Under the nose cover of a spraying drone, about 0.4 kg of electronics needs a floor; allow 5 g for bumps. The datum is midway between the two rear frame nuts, y forward. M4 nuts face down at (±150, 0) and (±157, 81).

Cables pass down at (0, 8) through a grommet that needs a 30 mm hole. A camera hangs by M3 screws at (±14, 140), and M6 aerials at (±76, 144). Inside, the cover's skirt is at y = -13 behind, ±176 wide near the rear nuts, ±220 at y = 68 and ±179 at y = 127. The nose closes it at y = 174, leaning back 10°, and must be screwed to the floor at ±52, 19.5 mm up its slope. Water runs down the skirt. We make 500 a year.

5 g on 0.4 kg is only 20 N, so 1.5 mm 5052-H32 on four screws is ample. The blank is laser cut, with one bend.

Water decides the outline. It follows the inside of the skirt with a gap of 1.5 mm or more, so drips fall past the edge and not onto the electronics. That makes a floor about 436 mm wide and 185 mm deep.

At the front, a 118 mm wide flange folds up through 100°, which lays it flat against the leaning nose. It has two 4.2 mm holes for M3 clinch nuts at ±52, so the cover comes off without anyone holding a nut inside.

The frame screws get 5 mm holes for M4, because a welded frame is never quite true. The remaining holes are 30 mm for the grommet, 3.4 mm for the camera and 6.6 mm for the aerials. Outer corners are rounded to 4 mm.

The part in CadQuery (millimetres):

```python
"""Front tray, in the machine's x and y: the brief's datum lies at (0, 186), and z = 0 is the floor's underside."""

import math
import cadquery as cq

ARM_Z = 488  # axis of the arms and of the frame
MOTOR_X, MOTOR_Y = 640, 605
FRONT_ANGLE = 35  # of the arms, from abeam
FRONT_REACH = 430  # socket mouth to rotor axis
CLEAR = {3: 3.4, 4: 4.5, 5: 5.5, 6: 6.6}  # ISO 273 clearance holes
WIDE = 5  # for an M4 screw into the welded frame
RIVET_NUTS = {3: (5, 8, 0.8, 8.2, 3.7), 4: (6, 9, 0.8, 10, 4.5)}
STAND_M4 = RIVET_NUTS[4][2]
RAIL = 40
RAIL_X = 150
FRAME_BOTTOM = ARM_Z - RAIL / 2
TRAY_TOP = FRAME_BOTTOM - STAND_M4
FRONT_TRAY_U = -160  # tray screw in a socket, from its mouth
TRAY_SCREW_Y = 186
COVER_WALL = 2
COVER_HEM = -24
END_LEAN = 10  # nose and tail lean in, so that their sunk panels leave the forming tool
TRAY_PLAY = 2
NOSE_Y = 365
FRONT_PLAN = [(132, 171), (153, 150), (178, 144), (178, 188), (224, 254), (181, 315), (100, NOSE_Y)]
PANEL_DEEP = 2.5
END_SCREW_X = 52
END_SCREW_H = 22
SHEET, BEND_R, BEND_K = 1.52, 1.6, 0.43
CAMERA_Y = 326
CAMERA_SCREW = 14
AERIAL_X, AERIAL_Y = 76, 330
FLANGE_HALF = 59
FLANGE_H = 33


def sin(degrees):
    return math.sin(math.radians(degrees))


def cos(degrees):
    return math.cos(math.radians(degrees))


def tan(degrees):
    return math.tan(math.radians(degrees))


def inset(points, by):
    """An anticlockwise polygon with every side moved inward."""
    moved = []
    for a, b, c in zip(points[-1:] + points[:-1], points, points[1:] + points[:1]):
        n1, n2 = (cq.Vector(p[1] - q[1], q[0] - p[0]).normalized() for p, q in ((a, b), (b, c)))
        corner = cq.Vector(*b) + (n1 + n2) * (by / (1 + n1.dot(n2)))
        moved.append((corner.x, corner.y))
    return moved


def both_sides(half):
    """The anticlockwise outline whose right half is given."""
    return half + [(-x, y) for x, y in reversed(half)]


def allowance(angle):
    return math.radians(abs(angle)) * (BEND_R + BEND_K * SHEET)


def setback(angle):
    """From a bend's outer corner back to the middle of its allowance."""
    return (BEND_R + SHEET) * tan(abs(angle) / 2) - allowance(angle) / 2


def arm_line(x):
    """The y of a right arm's axis at x."""
    return MOTOR_Y - (MOTOR_X - x) * tan(FRONT_ANGLE)


def tray_screws():
    x = MOTOR_X + (FRONT_TRAY_U - FRONT_REACH) * cos(FRONT_ANGLE)
    return [(s * px, py) for s in (1, -1) for px, py in ((RAIL_X, TRAY_SCREW_Y), (x, arm_line(x)))]


CLINCH_HOLE, GROMMET_HOLE = 4.2, 30
LOOM_Y = 194  # where the leads pass down through the front tray


def front_tray():
    """A bay's floor, with a flange behind the cover's panel. It lies wholly inside the cover, whose skirt drips clear of it."""
    angle = 90 + END_LEAN
    deep = PANEL_DEEP + COVER_WALL
    panel_y, panel_z = NOSE_Y - deep * cos(END_LEAN), COVER_HEM - deep * sin(END_LEAN)
    rise = (TRAY_TOP - ARM_Z - SHEET - panel_z) / cos(END_LEAN)
    line = panel_y - rise * sin(END_LEAN) - setback(angle)
    edge = line - 4
    bend_y = line - allowance(angle) / 2  # where the floor ends and the bend begins
    outer_r = BEND_R + SHEET

    # Floor
    corners = inset(both_sides(FRONT_PLAN), COVER_WALL + TRAY_PLAY)[:len(FRONT_PLAN)]
    (x0, y0), (x1, y1) = corners[-2:]
    half = [
        (corners[2][0], corners[0][1]),
        *corners[3:6],
        (x0 + (x1 - x0) * (edge - y0) / (y1 - y0), edge),
        (FLANGE_HALF, edge),
        (FLANGE_HALF, bend_y),
    ]
    floor = (
        cq.Workplane("XY")
        .polyline(both_sides(half))
        .close()
        .extrude(SHEET)
        .edges("|Z")
        .filter(lambda e: abs(e.Center().x) > FLANGE_HALF + 1)
        .fillet(4)
        .faces(">Z")
        .workplane(origin=(0, 0, 0))
        .pushPoints([(0, LOOM_Y)])
        .hole(GROMMET_HOLE)
        .pushPoints([(s * CAMERA_SCREW, CAMERA_Y) for s in (-1, 1)])
        .hole(CLEAR[3])
        .pushPoints([(s * AERIAL_X, AERIAL_Y) for s in (-1, 1)])
        .hole(CLEAR[6])
        .pushPoints(tray_screws())
        .hole(WIDE)
    )

    # Bend
    bend = (
        cq.Workplane("XZ", origin=(0, bend_y, 0))
        .moveTo(0, SHEET / 2)
        .rect(2 * FLANGE_HALF, SHEET)
        .revolve(angle, (0, outer_r), (1, outer_r))
    )

    # Flange, drawn on its outer face from the end of the bend upward
    outside = cq.Plane(
        origin=(0, bend_y + outer_r * sin(angle), outer_r * (1 - cos(angle))),
        xDir=(1, 0, 0),
        normal=(0, -sin(angle), cos(angle)),
    )
    bend_end = rise + outer_r * tan(angle / 2)
    height = FLANGE_H - bend_end
    flange = (
        cq.Workplane(outside)
        .moveTo(0, height / 2)
        .rect(2 * FLANGE_HALF, height)
        .pushPoints([(s * END_SCREW_X, END_SCREW_H - bend_end) for s in (-1, 1)])
        .circle(CLINCH_HOLE / 2)
        .extrude(SHEET)
        .faces(">Z")
        .edges("<X or >X")
        .fillet(4)
    )

    return floor.union(bend).union(flange)


result = front_tray()
```
